We need the end that closes the top of an adsorption tower in a nitrogen generator. Each machine has two, so 300 a year.

Heights count from the upper edge of the tower shell, a pipe of 406.4 mm outside diameter and 5 mm wall. A filling neck of 215.8 mm outside diameter and 196 mm bore stands on the axis, from 89 to 239 mm. Both joints are permanent and gas-tight. Outside the neck, eight M16 lid bolts on a 275 mm circle reach down to 120 mm.

Pressure swings between zero and 0.8 MPa 257,000 times a year, for ten years. The relief valve opens at 1.1 MPa; the gas also presses on the neck's foot, inside the head, so the neck then pulls upward with 1.1 x π/4 x 215.8² = 40 kN. Inside is dry air or nitrogen, outside a room at 5 to 40 °C.

Fatigue governs here: 2.6 million pressure swings in ten years. The crown alone would see only 1.1 x 321 / (2 x 8) = 22 MPa, but the 216 mm opening for the neck raises that. The wall is therefore 8 mm. I estimate a swing of about 50 MPa at the neck's weld, still to be tested; a class 71 weld allows 71 x (2/2.6)^(1/3) = 65 MPa.

P355 is weldable pressure vessel steel. Spinning forms the dome without a seam, and 300 a year don't call for a press die.

The crown radius is 0.8 and the knuckle 0.154 of the diameter. A hemisphere would be 150 mm high at the bolt circle and foul the bolts.

Inside, the rim tapers 1:4 from 8 to 5 mm, so the shell's seam has no step. Its edge has a 30° bevel and the neck opening a 35° one, so that both welds go right through.

The part in FreeCAD (millimetres):

```python
"""Tower top head."""

import math
import FreeCAD as App
import Part
from FreeCAD import Vector

TOWER_D = 406.4
TOWER_T = 5
TANK_D = 273
HEAD_FORM = {TOWER_D: (0.8, 0.154, 25), TANK_D: (1, 0.1, 20)}  # DIN 28013 and DIN 28011: crown and knuckle radius in diameters, straight rim
HEAD_T, HEAD_TAPER = 8, 4  # the towers' heads, sized for fatigue: each cycle to 0.8 MPa is 50 MPa at the neck's weld, and less at their other welds
ROOT_FACE, SEAM_BEVEL, NECK_ROOT, NECK_BEVEL = 1, {TOWER_D: 30, TANK_D: 50}, 2, 35  # edges of the full-penetration welds: a V on the towers, a single bevel on the tanks
NECK_D = 216
TOWER_BORE = TOWER_D - 2 * TOWER_T
ORIGIN, AXIS = Vector(0, 0, 0), Vector(0, 0, 1)


def polar(r, angle, about=(0, 0)):
    return about[0] + r * math.cos(math.radians(angle)), about[1] + r * math.sin(math.radians(angle))


def section_points(points):
    return [Vector(r, 0, z) for r, z in points]


def turned(points):
    """A profile of (radius, height), revolved about the z axis."""
    outline = Part.makePolygon(section_points([*points, points[0]]))
    return Part.Face(outline).revolve(ORIGIN, AXIS, 360)


def crown_z(d, r, inset=0):
    """Height of a dished head's crown over its edge, at radius r."""
    crown, knuckle, rim = HEAD_FORM[d]
    return rim - d * math.sqrt((crown - knuckle) ** 2 - (0.5 - knuckle) ** 2) + math.sqrt((crown * d - inset) ** 2 - r * r)


def dome(d, inset=0):
    """Half section of the room under a dished head."""
    crown, knuckle, rim = HEAD_FORM[d]
    centre, r, sweep_angle = ((0.5 - knuckle) * d, rim), knuckle * d - inset, math.degrees(math.acos((0.5 - knuckle) / (crown - knuckle)))
    top, edge, joint = (0, crown_z(d, 0, inset)), (d / 2 - inset, rim), polar(r, sweep_angle, centre)
    sides = Part.makePolygon(section_points([top, (0, 0), (d / 2 - inset, 0), edge]))
    knuckle_arc = Part.Arc(*section_points([edge, polar(r, sweep_angle / 2, centre), joint]))
    crown_arc = Part.Arc(*section_points([joint, (d / 4, crown_z(d, d / 4, inset)), top]))
    return Part.Face(Part.Wire([*sides.Edges, knuckle_arc.toShape(), crown_arc.toShape()]))


def seam_bevel(d, t, z=0, way=1):
    """What is turned off the edge at z for a girth seam; the wall lies toward way."""
    root = d / 2 - t + ROOT_FACE
    return [(root, z - way), (root, z), (root + t, z + way * t * math.tan(math.radians(SEAM_BEVEL[d]))), (root + t, z - way)]


RIM_TAPER = [(TOWER_BORE / 2, -1), (TOWER_BORE / 2, 0), (TOWER_BORE / 2 - TOWER_T, HEAD_TAPER * TOWER_T), (TOWER_BORE / 2 - TOWER_T, -1)]  # 1:4, down to the shell's wall
NECK_ROOT_Z = round(crown_z(TOWER_D, NECK_D / 2, HEAD_T) + NECK_ROOT, 1)
NECK_OPENING = [(NECK_D / 2, 0), (NECK_D / 2, NECK_ROOT_Z), polar(4 * HEAD_T, 90 - NECK_BEVEL, (NECK_D / 2, NECK_ROOT_Z))]


def head(d, t):
    """A dished head as it is spun."""
    outside = dome(d).revolve(ORIGIN, AXIS, 360)
    inside = dome(d, t).revolve(ORIGIN, AXIS, 360)
    return outside.cut(inside)


def make_tower_bottom_head():
    spun = head(TOWER_D, HEAD_T)
    return spun.cut(turned(RIM_TAPER)).cut(turned(seam_bevel(TOWER_D, TOWER_T)))


closed = make_tower_bottom_head()
result = closed.cut(turned([(0, 0), *NECK_OPENING, (0, NECK_OPENING[-1][1])]))
Part.show(result)
```
